Design the running surface for a large shaft seal under a robot's turning column.

- Datum: the column's machined underside seat, depth 0, measured downward. It lies in a recess 221 across and 10 deep, with six M3 threads on a 202 circle. A gasket there is 0.8 thick when squeezed.
- The seal is for a 190 mm shaft. It sits fixed from 32 to 42 deep, with its lip at about 40. The column is lowered into it from above.
- A fixed ring with a bore of 211 rises to 7 deep.
- Cables pass up through the middle and need a clear radius of 91.7.
- Nothing may reach deeper than 46.
- Motion: ±170° at up to 288°/s, in both directions, with dust and purge air outside and some grease inside.
- Annual need: 2,000.

Cables and seal leave a sleeve only 3 mm thick: bore 184, outside 190. It has to stay round and free of rust at the lip, where paint or plating could wear through. Bare 304 stainless, turned from tube, does that. The lip runs at π × 0.19 × 288 / 360 = 0.48 m/s. The steel isn't hardened, so wear of the track is to be tested. Turning leaves a fine spiral, which would pump grease out or dust in as the column swings, so the track must then be plunge ground to Ra 0.2 to 0.8 µm.

The sleeve ends 43 mm deep. Its lowest 2.5 mm taper in by 0.8 on the radius, so the lip opens gently as the column comes down; the full diameter starts just below the lip.

A flange, 219 across and 4 thick, clears the recess by 1 mm all round and takes six 3.4 mm holes. Nothing else centres the ring, so it is set true on the seat before the screws are tightened. The inside edges are chamfered by 1 mm where cables pass.

The part in CadQuery (millimetres):

```python
"""Sealing ring. Z points up from the robot's foot; the column's seat, depth 0, lies at z = 228."""

import cadquery as cq

GASKET_GAP = 0.8
CLEAR = {2.5: 2.9, 3: 3.4, 4: 4.5, 5: 5.5, 6: 6.6, 8: 9, 12: 13.5}

LIP_SEAL, LIP_SEAL_Z = (190, 210, 10), 186
SKIRT_Z = 228
SEAL_RING_BORE, SEAL_RING_FLANGE, SEAL_RING_SCREWS = 184, (219, 4), (202, 6)

SEAL_RING_TOP = SKIRT_Z - GASKET_GAP
SEAL_RING_UNDER = SEAL_RING_TOP - SEAL_RING_FLANGE[1]
SEAL_RING_PROFILE = [(SEAL_RING_BORE / 2 + 1, LIP_SEAL_Z - 1), (LIP_SEAL[0] / 2 - 0.8, LIP_SEAL_Z - 1), (LIP_SEAL[0] / 2, LIP_SEAL_Z + 1.5),
                     (LIP_SEAL[0] / 2, SEAL_RING_UNDER),
                     (SEAL_RING_FLANGE[0] / 2, SEAL_RING_UNDER), (SEAL_RING_FLANGE[0] / 2, SEAL_RING_TOP), (SEAL_RING_BORE / 2 + 1, SEAL_RING_TOP),
                     (SEAL_RING_BORE / 2, SEAL_RING_TOP - 1), (SEAL_RING_BORE / 2, LIP_SEAL_Z)]

result = (
    cq.Workplane("XZ")
    .polyline(SEAL_RING_PROFILE)
    .close()
    .revolve(360, (0, 0, 0), (0, 1, 0))
    .copyWorkplane(cq.Workplane("XY", origin=(0, 0, SEAL_RING_TOP)))
    .polarArray(SEAL_RING_SCREWS[0] / 2, 0, 360, SEAL_RING_SCREWS[1])
    .hole(CLEAR[3], SEAL_RING_FLANGE[1])
)
```
